Air has to get from a push-in elbow outside a die-cast aluminium housing to a hollow rubber root inside it. Measure from the inner face of the housing's back wall.

Outward: the wall is 2.5 mm thick, with a hole reamed to 9 mm. The elbow has an M5 thread, 4 mm long. It tightens at 1 N m on a bonded seal, 9 mm across, which must not bear on the housing.

Inward: first 3 mm of rubber with a 6.7 mm hole, then a plastic wall from 3 to 5.9 mm with a hole that tapers inward from 7.8 to 7.7 mm. The rubber must seal against both faces, and needs about 20 to 25% of squeeze.

The part stays in the housing when the rubber is changed, and takes the elbow's torque and any pull on the tube. Pressure runs from -80 to +120 kPa, 300 cycles a minute, so don't choke the flow. We use 4,000 a year.

Everything here is round about one axis, so I turn it complete from brass bar, which cuts threads and small bores cleanly.

The neck is 9.04 mm across and knurled. Pressed into the 9 mm hole from inside, it can't turn when the elbow is tightened. A 10.5 mm flange stops against the housing's inner face, so a pull on the tube can't draw it out. The neck is 2.7 mm long and stands 0.2 mm proud of the wall, and the seal bears on brass alone.

The flange does a second job. It is 0.7 mm thick and takes that much from 3 mm of rubber, a squeeze of 23%. The 7.5 mm stem stretches the 6.7 mm hole tight round itself and reaches 6.2 mm in, just through the plastic wall. Its end is chamfered to enter both.

The M5 port is 6.4 mm deep, more than the elbow's thread needs. A 3 mm bore carries the air on.

The part in OpenSCAD (millimetres):

```openscad
// Air nipple.

$fn = 96;
eps = 0.01;

EDGE = 0.3;  // broken edges and lead-ins
PLATE_T = 4.5;
SHELL_X = 35;
ROOT_D = 28;
// its knurled neck is pressed into a hole reamed H7
NIPPLE_D = 9;
NIPPLE_PRESS = 0.04;
NIPPLE_PROUD = 0.2;
NIPPLE_FLANGE = 10.5;
FLANGE_T = 0.7;
STEM_D = 7.5;
NIPPLE_STEM = 5.5;
NIPPLE_BORE = 3;
PORT_DEPTH = 6.4;
ROOT_BACK = PLATE_T + ROOT_D;
NIPPLE_NECK = SHELL_X + NIPPLE_PROUD - ROOT_BACK;

// Pressed into the housing from inside, at any angle, up to its flange: the knurl (left undrawn) takes the elbow's torque and the housing the tube's pull.
// The flange squeezes the rubber round the port on to the plastic wall by 23%
module nipple() {
    flange_r = NIPPLE_FLANGE / 2;
    neck_r = (NIPPLE_D + NIPPLE_PRESS) / 2;
    stem_r = STEM_D / 2;
    bottom = -FLANGE_T - NIPPLE_STEM;

    difference() {
        rotate_extrude()
            polygon([
                [0, bottom],
                [stem_r - 2 * EDGE, bottom],
                [stem_r, bottom + 2 * EDGE],
                [stem_r, -FLANGE_T],
                [flange_r - EDGE, -FLANGE_T],
                [flange_r, -FLANGE_T + EDGE],
                [flange_r, 0],
                [neck_r, 0],
                [neck_r, NIPPLE_NECK - EDGE],
                [neck_r - EDGE, NIPPLE_NECK],
                [0, NIPPLE_NECK]
            ]);
        translate([0, 0, bottom - eps])
            cylinder(d = NIPPLE_BORE, h = NIPPLE_NECK - bottom + 2 * eps);
        translate([0, 0, NIPPLE_NECK - PORT_DEPTH])
            cylinder(d = 5, h = PORT_DEPTH + eps);  // M5 x 0.8 port
    }
}

nipple();
```
